- Upright frame member on the lock side of an inward-opening front door. 150 a year.
- Datum: x from the edge of the clear opening toward the wall, y inward from the door's outer face, z from the floor.
- Door: edge at x = 12, 48 thick. It closes outward against a bought lip seal that works in a 4 mm gap; the seal's finned foot needs a slot 3 wide and 6 deep.
- Latch at z = 1091 and bolt at z = 1015, both at y = 24. The bolt reaches x = 32.
- Strike plate: 212 × 24 × 3, centred at y = 24, z = 1051, with four 4 × 30 screws. Its 40 mm lip runs to the inner face at z = 1091.
- Frame head on top at z = 2171. Threshold plate below at z = 3, with two screws coming up at x = 34, y = 12 and 36.
- Masonry at x = 62; 12 mm outside render laps the wall-side edge.
- A gust pushes the door inward with about 775 N on the latch.
- Outdoors, in sun and rain.

The section is constant, so I mould it from one straight length of oak, 52 × 84 mm overall, and then bore and square the pockets. The rebate face is at x = 16, which gives the door its 4 mm of gap and lets the stop cover 12 mm of the door's face. The seal's slot is a plain 3 × 6 saw kerf in the rebate's corner. A 12 mm step on the wall side takes the render, and a small moulded ogee softens the visible edge.

The strike lies flush in a 3 mm recess, whose inner edge takes the gust's push from the plate. Only at the lip does the recess run out to the inner face. Behind it one mortise, 16 × 110 × 20 deep, serves both latch and bolt. The bolt's end has 4 mm to spare, and 16 mm of wood remains behind the mortise's floor, about 11 at the drill points. Three countersunk 8 mm holes take the wall fixings, and two 10 mm dowel holes in the top locate the head.

The model, in FreeCAD:

```python
"""Lock jamb."""

import math

import FreeCAD as App
import Part
from FreeCAD import Vector

FIT = 0.2  # play round the strike in its recess
LEAF_H = 2150
LEAF_T = 48
LEAF_FOOT, GAP = 17, 4
LEAF_TOP = LEAF_FOOT + LEAF_H
MID_Y = LEAF_T / 2
STOP, FRAME_FRONT, FRAME_FACE = 16, -36, 33
FRAME_W, PLASTER_STEP = 52, 12  # the flange lies behind the plaster
OGEE = 7
OGEE_R = (3, 3.5)
SEAL_GAP = 4
KERF_W = 3
KERF_D = 6
FRAME_Z = LEAF_TOP + GAP - STOP  # the clear opening
JAMB_MID = (STOP + FRAME_W) / 2
FRAME_DOWEL, FRAME_DOWEL_Y = (10, 50), (0, 30)
ANCHOR_Z, ANCHOR_D = (450, 1200, 1800), 8  # for the wall fixings
SILL_BASE = 3
SILL_SCREW, SILL_SCREW_Y = (4, 30), (12, 36)
SPINDLE_Z = 1061
LATCH_Z = 30
STRIKE_T = 3.04
STRIKE_Y = (12, 36)
STRIKE_Z = (-116, 96)
STRIKE_PILOT = (3.2, 31)
STRIKE_SCREW_Z = (-107, -90, 70, 87)
LIP_W = 40
KEEP_MORTISE, KEEP_Z = (16, 110, 20), -10
RECESS_BORE, RECESS_BORE_L, LIP_BORE = 24, 144, 11.5  # they rough out the strike's recess, clear of its screws
X, Z = Vector(1, 0, 0), Vector(0, 0, 1)


def drill(body, at, along, d, depth, sink=None):
    """A pointed hole: mouth, direction, diameter, depth and, if it has one, the countersink's diameter."""
    at = Vector(*at)
    body = body.cut(Part.makeCylinder(d / 2, depth, at, along))
    body = body.cut(Part.makeCone(d / 2, 0, 0.3 * d, at + along * depth, along))
    if sink:
        body = body.cut(Part.makeCone(sink / 2, d / 2, (sink - d) / 2, at, along))
    return body


def pilot(at, along, screw, through=0):
    """Pilot hole for a wood screw that has already passed so much of another piece."""
    return at, along, round(0.7 * screw[0], 1), screw[1] - through + 1


def chain_holes(at, width, length, depth):
    """The row of holes that is bored before a mortise is squared; they leave chip room under a blind one."""
    x, y, z = at
    count = int(length / width) // 2 * 2 + 1
    pitch = (length - width) / (count - 1)
    return [((x, y, z + (i - count // 2) * pitch), X, width, depth + 0.5) for i in range(count)]


KEEP_AT = (STOP, MID_Y, SPINDLE_Z + KEEP_Z)
LIP_AT = (STOP, (STRIKE_Y[1] + LEAF_T) / 2, SPINDLE_Z + LATCH_Z)

# Each mortise: mouth, width, length, depth
MORTISES = [
    (KEEP_AT, *KEEP_MORTISE),
    ((STOP, MID_Y, SPINDLE_Z + sum(STRIKE_Z) / 2), *[b - a + 2 * FIT for a, b in (STRIKE_Y, STRIKE_Z)], STRIKE_T),
    (LIP_AT, LEAF_T - STRIKE_Y[1] + FIT, LIP_W + 2 * FIT, STRIKE_T),
]

holes = [((JAMB_MID, y, FRAME_Z + STOP), -Z, FRAME_DOWEL[0], FRAME_DOWEL[1] / 2 + 1) for y in FRAME_DOWEL_Y]
holes += [pilot((JAMB_MID, y, SILL_BASE), Z, SILL_SCREW, SILL_BASE) for y in SILL_SCREW_Y]
holes += [((STOP, MID_Y, z), X, ANCHOR_D, FRAME_W - STOP, 2 * ANCHOR_D) for z in ANCHOR_Z]
holes += [((STOP, MID_Y, SPINDLE_Z + z), X, *STRIKE_PILOT) for z in STRIKE_SCREW_Z]
holes += chain_holes(KEEP_AT, *KEEP_MORTISE)
holes += chain_holes(KEEP_AT, RECESS_BORE, RECESS_BORE_L, STRIKE_T)
holes += chain_holes(LIP_AT, LIP_BORE, LIP_W, STRIKE_T)

ogee_y = FRAME_FRONT + OGEE
hollow, bead = [r * (1 - math.sqrt(0.5)) for r in OGEE_R]  # inset of each arc's midpoint from its corner

ogee = [
    Part.Arc(
        Vector(0, ogee_y + OGEE_R[0], SILL_BASE),
        Vector(hollow, ogee_y + hollow, SILL_BASE),
        Vector(OGEE_R[0], ogee_y, SILL_BASE),
    ).toShape(),
    Part.makeLine(Vector(OGEE_R[0], ogee_y, SILL_BASE), Vector(OGEE - OGEE_R[1], ogee_y, SILL_BASE)),
    Part.Arc(
        Vector(OGEE - OGEE_R[1], ogee_y, SILL_BASE),
        Vector(OGEE - bead, ogee_y - bead, SILL_BASE),
        Vector(OGEE, ogee_y - OGEE_R[1], SILL_BASE),
    ).toShape(),
]
outline = Part.makePolygon([Vector(x, y, SILL_BASE) for x, y in (
    (OGEE, ogee_y - OGEE_R[1]),
    (OGEE, FRAME_FRONT),
    (FRAME_FACE, FRAME_FRONT),
    (FRAME_FACE, FRAME_FRONT + PLASTER_STEP),
    (FRAME_W, FRAME_FRONT + PLASTER_STEP),
    (FRAME_W, LEAF_T),
    (STOP, LEAF_T),
    (STOP, KERF_W - SEAL_GAP),
    (STOP + KERF_D, KERF_W - SEAL_GAP),
    (STOP + KERF_D, -SEAL_GAP),
    (0, -SEAL_GAP),
    (0, ogee_y + OGEE_R[0]),
)])
profile = Part.Face(Part.Wire(ogee + outline.Edges))
piece = profile.extrude(Vector(0, 0, FRAME_Z + STOP - SILL_BASE))

for (x, y, z), width, length, depth in MORTISES:
    piece = piece.cut(Part.makeBox(depth, width, length, Vector(x, y - width / 2, z - length / 2)))

for hole in holes:
    piece = drill(piece, *hole)

result = piece.removeSplitter()
Part.show(result)
```
